A robot's hollow plastic arm hangs on a driven 12 mm shaft, and this part joins the two. Distances run outward from the shaft's collar. The shaft ends at 25 mm in an M5 thread and has a 4 x 4 x 16 mm key centred at 13 mm; washer and screw must be fitted from outside the arm. The arm's inner wall offers four M5 rivet nuts on a 25 mm radius, at 45 and 135 degrees to either side of the key, their heads at 10 mm, round a 24.5 mm hole. Its outer wall, 3 mm thick, has a 21.2 mm hole and ends at 68.5 mm, where a cap with a 16.4 mm spigot and an O-ring closes it. A 6 mm stop pin points back toward the robot, 31 mm from the axis in line with the key. All this turns in a 79 mm hole. Drive torque is 6 N m; a jerk brings 39 N m sideways, or 1.1 kN on the pin, 9 mm before the collar's plane. 300 a year.

The sideways jerk is what shapes this part. A flange alone would pry on one thin plastic wall, so a tube runs right across the arm and the outer wall shares the load. It is turned from 6061-T6, then broached and drilled.

The flange is 74 mm in diameter, 2.5 mm clear of its hole all round, and 10 mm thick to reach the rivet nuts. Its four screws are countersunk, so the inner face stays flat.

The tube is 24 mm outside and narrows to 21 mm near its end, which helps it find the outer hole. Inside, a 16.5 mm counterbore guides washer and screw to the shaft and then seats the cap.

The key carries 6 N m as 1 kN on about 18 mm², or 56 MPa. The stop pin is pressed into a reamed hole; 1.1 kN on its overhang gives a peak of about 200 MPa at the hole's edge, under the alloy's yield of about 275.

CAD program (OpenSCAD, mm):

```openscad
// Arm hub. Its tube runs right across the arm, so that both walls share a sideways pull, and guides washer and screw to the shaft.

$fn = 96;
eps = 0.01;

CHEST_X = 160;
ARM_X = CHEST_X + 5.5;  // the arm's flat, with its running gap
CAP_SEAT_X = 223;  // shoulder
ARM_CAP_HOLE = 16.5;
CLEAR_5 = 5.5;  // clearance hole
RIVET_NUT_HEAD = 1;
SHAFT_D = 12;
ARM_KEY = [4, 16, 2.5, 1.8];
ARM_HUB_D = 74;
ARM_HUB_T = 10;
ARM_HUB_BOSS = 24;
ARM_HUB_L = 26;
ARM_HUB_SCREWS = on_circle(25, [45, 135, 225, 315]);
ARM_HUB_X = ARM_X - RIVET_NUT_HEAD - ARM_HUB_T;
ARM_HUB_TIP = 21;
ARM_HUB_REACH = CAP_SEAT_X - ARM_HUB_X;
ARM_HUB_SINK = 11.2;
STOP_R = 31;
STOP_PIN = 6;
STOP_PIN_HOLE = STOP_PIN - 0.03;

function on_circle(radius, degrees) = [for (a = degrees) radius * [cos(a), sin(a)]];

// The half section of a turned piece, from corners [diameter, z] or [diameter, z, chamfer].
function lathe_section(corners) =
    let (n = len(corners), spots = [for (c = corners) [c[0] / 2, c[1]]])
    [for (k = [0 : n - 1])
        each (len(corners[k]) > 2
            ? [for (step = [n - 1, 1])
                let (edge = spots[(k + step) % n] - spots[k])
                spots[k] + edge / norm(edge) * corners[k][2]]
            : [spots[k]])];

module turned(corners) {
    rotate_extrude() polygon(lathe_section(corners));
}

// The broached slot of a hub, toward +x.
module keyway(bore, key, length) {
    translate([0, -key[0] / 2, -eps])
        cube([bore / 2 + key[3], key[0], length + 2 * eps]);
}

// A screw hole through the flange, countersunk from below.
module countersunk_hole(d, sink_d, length) {
    translate([0, 0, -eps]) {
        cylinder(h = length + 2 * eps, d = d);
        cylinder(h = (sink_d - d) / 2 + eps, r1 = sink_d / 2 + eps, r2 = d / 2);
    }
}

difference() {
    turned([
        [SHAFT_D, 0, 0.5],
        [ARM_HUB_D, 0, 0.5],
        [ARM_HUB_D, ARM_HUB_T, 0.5],
        [ARM_HUB_BOSS, ARM_HUB_T],
        [ARM_HUB_BOSS, ARM_HUB_REACH - 14],
        [ARM_HUB_TIP, ARM_HUB_REACH - 8],
        [ARM_HUB_TIP, ARM_HUB_REACH, 0.5],
        [ARM_CAP_HOLE, ARM_HUB_REACH, 0.5],
        [ARM_CAP_HOLE, ARM_HUB_L],
        [SHAFT_D, ARM_HUB_L]
    ]);
    keyway(SHAFT_D, ARM_KEY, ARM_HUB_L);
    for (p = ARM_HUB_SCREWS)
        translate(p) countersunk_hole(CLEAR_5, ARM_HUB_SINK, ARM_HUB_T);
    translate([STOP_R, 0, -eps])
        cylinder(h = ARM_HUB_T + 2 * eps, d = STOP_PIN_HOLE);
}
```
